- Holds a return spring and keeps a clutch's armature captive on its drive plate.
- Datum: the plate's face; distances count toward the magnet.
- Plate: 8 mm thick, tapped M4 right through. A gear covers its far side.
- Armature: a 6 mm hole, then a 9 mm cup whose floor is at 1.5 mm released and 2.8 mm engaged.
- Spring in the cup: 8 mm outside, 6 mm inside, 8.4 mm free, 11.9 N/mm. It should start at 10 to 11 N, without adjustment.
- The magnet's pole is at 11.45 mm and must not be touched.
- Fitted from the magnet's side; oil and vibration.
- 4,500 a year, three for each clutch.

The preload has to come right without adjustment, so a shoulder sets it. The shank is 9 mm long; with the cup's floor at 1.5 mm, the spring is held at 7.5 mm and gives 0.9 x 11.9 = 10.7 N.

The shank is 5.5 mm thick, which clears both the armature's hole and the spring by 0.25 mm a side, and leaves a shoulder round the M4 hole. A relief 3 mm in diameter and 1.1 mm long lets that shoulder seat flat. The thread ends at 6 mm, 2 mm short of the gear. Nothing in the screw's shape stops it from working loose, and 1.2 turns would bring its head to the pole. So I have the threads of screw and plate degreased, and the screw fitted with a medium-strength, oil-resistant threadlocker, which cures before the clutch is oiled. The model's note calls for both.

The head, 8.5 mm across, catches the whole spring and still enters the cup. It is 1.6 mm high and so ends 0.85 mm from the pole. A slot 1.2 mm wide and 0.8 mm deep takes the driver. I turn the screw from 11SMnPb30 bar, which cuts and threads cleanly; the load is only 26 N.

The part in FreeCAD (millimetres):

```python
"""Spring screw. The shoulder, at z = 0, is tightened against the drive plate and so sets the spring's preload. The magnet lies toward -z."""

import FreeCAD as App
import Part
from FreeCAD import Vector

LEAD_IN = 0.5
SCREW_D = 4  # M4 thread; degrease it and the plate's, and fit with medium-strength, oil-resistant threadlocker
HEAD_D, HEAD_H, DRIVE_W, DRIVE_DEPTH = 8.5, 1.6, 1.2, 0.8
SHANK_D, SHANK_L, THREAD_L, RELIEF_D, RELIEF_W = 5.5, 9, 6, 3, 1.1

shank = Part.makeCylinder(SHANK_D / 2, SHANK_L, Vector(0, 0, -SHANK_L))
head = Part.makeCylinder(HEAD_D / 2, HEAD_H, Vector(0, 0, -SHANK_L - HEAD_H))
relief = Part.makeCylinder(RELIEF_D / 2, RELIEF_W)
thread = Part.makeCylinder(SCREW_D / 2, THREAD_L - RELIEF_W - LEAD_IN, Vector(0, 0, RELIEF_W))
lead_in = Part.makeCone(SCREW_D / 2, SCREW_D / 2 - LEAD_IN, LEAD_IN, Vector(0, 0, THREAD_L - LEAD_IN))
drive = Part.makeBox(
    2 * HEAD_D,
    DRIVE_W,
    2 * DRIVE_DEPTH,
    Vector(-HEAD_D, -DRIVE_W / 2, -SHANK_L - HEAD_H - DRIVE_DEPTH),
)

screw = shank.multiFuse([head, relief, thread, lead_in]).cut(drive)

result = screw
Part.show(result)
```
